One of two stub axles on which a robot's upper arm swings in the fork of its lower arm. Distances are from the arm's middle plane.

- It is fixed in an iron lug of the upper arm that reaches from 36 to 86. Cables run inside 36, so nothing may stand out there.
- Tapered bearing 45 × 75 × 20: its inner ring lies from 104 to 124 and must be clamped endwise. A ground shim ring, 45 × 50 and nominally 1 thick, goes on its inner side.
- A 50 × 68 × 7 shaft seal runs at 93 to 100.
- A cap closes the fork's ear, with its floor at 138.
- The fork is already in place, so the axle enters from outside through a 65 mm bore.
- Load: 25 kN across the bearing, in any direction.
- 1,000 a year.

Access from one side only decides the form: a stepped screw, turned from 42CrMo4, with a 19 mm hexagon socket in its outer end. The running seats are ground.

An M36 × 2 thread pulls a 63 mm collar against the lug, and a 45 mm seat beside it takes the side load. The collar still passes the 65 mm bore. The inner end stops at 37, clear of the cables.

The tapered bearing's pressure centre lies 34 mm outside the lug's face: 25 kN × 34 mm = 850 N m, or 95 MPa in the 45 mm seat. Tightened to 650 N m, the thread pulls with about 90 kN, which keeps the collar shut up to roughly 1,070 N m.

Outside the collar come a 50 mm land for the seal, whose end backs the shim, then the bearing seat and an M45 × 1.5 thread for a lock nut. A slot 7 mm wide takes the nut's tab washer. The outer end is at 136, 2 mm under the cap.

The part in OpenSCAD (millimetres):

```openscad
// Left elbow journal.

$fn = 96;
eps = 0.01;

G6 = 0.015;  // off a ground seat that slides into its bore or bearing

// Elbow bearing
bearing_d = 45;
bearing_width = 20;

// Journal; z is the distance from the arm's middle plane
lug_y = 86;
seat_y = 104;
thread = 36;
seat_l = 26;
thread_l = 22;
collar = 63;
land = 50;
key = 19;
COLLAR_W = 6;
SHIM_T = 1;
chamfer = 1;

nut_width = 10;  // DIN 981 KM 9
tab = 6;         // DIN 5406 MB 9
RELIEF = 4;
NUT_RELIEF = 3;
TAB_SLOT = 2.5;
RUN_OUT = 6;
KEY_PLAY = 0.2;

// Threads along the journal
tip = lug_y - seat_l - 1 - thread_l;
root = lug_y - seat_l - RELIEF;
nut_start = seat_y + bearing_width - 1 + NUT_RELIEF;
nut_end = seat_y + bearing_width + nut_width + 2;

// Radii
thread_r = thread / 2;
relief_r = (thread - 3) / 2;
seat_r = (bearing_d - G6) / 2;
collar_r = collar / 2;
land_r = land / 2;
nut_r = bearing_d / 2;
nut_relief_r = (bearing_d - 2.5) / 2;

// Thread and seat in the lug, collar, seal land, then a sliding seat, a relief and the nut's thread.
module journal_outside() {
    collar_end = lug_y + COLLAR_W;
    land_end = seat_y - SHIM_T;
    seat_end = nut_start - NUT_RELIEF;

    rotate_extrude()
        polygon([
            [0, tip],
            // thread in the lug and its relief
            [thread_r - chamfer, tip],
            [thread_r, tip + chamfer],
            [thread_r, root - chamfer],
            [relief_r, root],
            [relief_r, root + RELIEF],
            // seat in the lug
            [seat_r - chamfer, root + RELIEF],
            [seat_r, root + RELIEF + chamfer],
            [seat_r, lug_y],
            // collar
            [collar_r - chamfer, lug_y],
            [collar_r, lug_y + chamfer],
            [collar_r, collar_end - chamfer],
            [collar_r - chamfer, collar_end],
            // seal land
            [land_r, collar_end],
            [land_r, land_end - chamfer],
            [land_r - chamfer, land_end],
            // bearing seat and relief
            [seat_r, land_end],
            [seat_r, seat_end - chamfer],
            [nut_relief_r, seat_end],
            [nut_relief_r, nut_start],
            // nut's thread
            [nut_r, nut_start + chamfer],
            [nut_r, nut_end - chamfer],
            [nut_r - chamfer, nut_end],
            [0, nut_end]
        ]);
}

// Drilled hole with a 140 degree point
module socket_pilot() {
    r = (key + 0.5) / 2;
    depth = key + 4;

    translate([0, 0, nut_end])
        rotate_extrude()
            polygon([
                [0, eps],
                [r, eps],
                [r, -depth],
                [0, -depth - r * tan(20)]
            ]);
}

module hexagon(across, low, high) {
    translate([0, 0, low])
        cylinder(r = across / 2 / cos(30), h = high - low, $fn = 6);
}

// Slot for the tab washer
module tab_slot() {
    hull()
        for (z = [nut_start - NUT_RELIEF, nut_end + RUN_OUT])
            translate([nut_r - TAB_SLOT, 0, z])
                rotate([0, 90, 0])
                    cylinder(d = tab + 1, h = TAB_SLOT + 2);
}

difference() {
    journal_outside();
    socket_pilot();
    tab_slot();
    hexagon(key + KEY_PLAY, nut_end - key, nut_end + eps);
}
```
